Cover for the top and long sides of the gripper, to keep dirt from its motor and guides off the pods below. 300 a year, clean room.

Datum: the gripper's centre, z from the underside of its base. The base is 8 mm thick with edges at y ±138. Separate end walls, 286 × 280 mm outside with 12 mm corners, reach in to x ±124 and up to z 50. Posts with flat faces at y ±138, x 39 to 51 on either side, stand up to z 47 and can take fixings.

Four belt shackles, 24 (x) × 10 mm, rise through the lid at x ±111, y −117.5 and x ±90, y 117.5. A pin's head stands out to 15 mm from each shackle's middle in x. The lid must slide up past them while the gripper is levelled.

Ring buffers, 40 mm outside and 6 thick, lie on it round the shackles and meet the hoist at z 58. An overrun presses each with 34 N m / 0.043 m / 4 = 200 N.

What shapes this lid is that it has to slide up the belts while they are attached. Each opening is closed all round and therefore measures 32 × 20 mm: 1 mm past the pin's head, and 5 mm to either side of the shackle.

It is one piece of 2 mm 5052 sheet, laser-cut, with two bends, then powder-coated. This alloy bends without cracking, and 300 a year wouldn't pay for a pressing tool.

The top is 286 × 280 mm with 12 mm corners, to match the end walls. It lies on their edges at z 50, so its upper face is at 52 and the 6 mm buffers end at 58.

The two flanges are 247 mm long and reach 1 mm below the base, so they cover its edge. They also stiffen the sheet: the buffers' middles lie only some 20 mm from the line of the flanges, which keeps the bending from 200 N short. Reliefs at the ends of the bends keep the sheet from tearing.

The end walls begin at x ±124, so the flanges run to x ±123.5 to close the long sides. Flanges of 200 mm would end at x ±100 and leave four openings 24 mm wide and 42 mm high above the base, where dirt can get out. They would also stop 11 mm short of the middles of the two buffers at x ±111, which the longer ones pass. What stays open is 0.5 mm beside each end wall, and the four reliefs in the top, 2 × 6 mm each.

Four countersunk M3 screws hold the flanges to the posts.

CAD program (FreeCAD, mm):

```python
"""Gripper lid."""

import FreeCAD as App
import Part
from FreeCAD import Vector

SHEET = 2
DRUM_X = 80
DRUM_L = 21
DRUM_SEATS = {1: DRUM_X, -1: DRUM_X + DRUM_L}
GUIDE_Y = 105
GUIDE_D = 24
BELT_X = {side: seat + 10 for side, seat in DRUM_SEATS.items()}
BELT_Y = GUIDE_Y + GUIDE_D / 2 + 0.5
BELTS = [(sx * BELT_X[sy], sy * BELT_Y) for sy in (-1, 1) for sx in (-1, 1)]
GRIPPER_HALF = (143, 140)
GRIPPER_H = 52
GRIPPER_R = 12
LID_HALF = 123.5  # half the flanges' length, 0.5 short of the end walls
SHACKLE_HALF = (12, 5)
CLEAR = {3: 3.4, 4: 4.5, 5: 5.5, 6: 6.6, 8: 9}


def block(x, y, z, r=0, at=(0, 0)):
    """A pad or pocket reaching x and y to each side of a point, between the limits z, with its upright edges rounded."""
    low, high = z
    pad = Part.makeBox(2 * x, 2 * y, high - low, Vector(at[0] - x, at[1] - y, low))
    if r:
        upright = [e for e in pad.Edges if e.BoundBox.ZLength > (high - low) / 2]
        pad = pad.makeFillet(r, upright)
    return pad


def hood(y, z, r):
    """A block as long as the lid's bends, with its two long top edges rounded."""
    low, high = z
    pad = block(LID_HALF, y, z)
    bends = [e for e in pad.Edges
             if abs(e.CenterOfMass.z - high) < 1e-3 and abs(abs(e.CenterOfMass.y) - y) < 1e-3]
    return pad.makeFillet(r, bends)


def sunk_hole(size, grip, at, way):
    """A clearance hole with its countersink; way is where the shank points."""
    hole = Part.makeCylinder(CLEAR[size] / 2, grip, at, way)
    depth = 0.62 * size
    sink = Part.makeCone(1.12 * size, size / 2, depth, at, way)
    return hole.fuse(sink)


def make_gripper_lid():
    top, (x, y) = (GRIPPER_H - SHEET, GRIPPER_H), GRIPPER_HALF
    lid = block(x, y, top, GRIPPER_R)

    # reliefs of the bends
    relief = 3 * SHEET
    lid = lid.cut([block(LID_HALF + SHEET, relief / 2, top, at=(0, side * (y - relief / 2)))
                   for side in (-1, 1)])

    # the sheet bent down at both sides, with the inside radius SHEET
    outside = hood(y, (-1, GRIPPER_H), 2 * SHEET)
    inside = hood(y - SHEET, (-1, GRIPPER_H - SHEET), SHEET)
    lid = lid.fuse(outside.cut(inside)).removeSplitter()

    # it slides up the belts for levelling
    cuts = [block(SHACKLE_HALF[0] + 4, SHACKLE_HALF[1] + 5, top, 3, at=belt) for belt in BELTS]

    # countersunk screws
    for sx in (-1, 1):
        for sy in (-1, 1):
            cuts.append(sunk_hole(3, SHEET, Vector(sx * 45, sy * y, GRIPPER_H - 10), Vector(0, -sy, 0)))
    return lid.cut(cuts).removeSplitter()


result = make_gripper_lid()
Part.show(result)
```
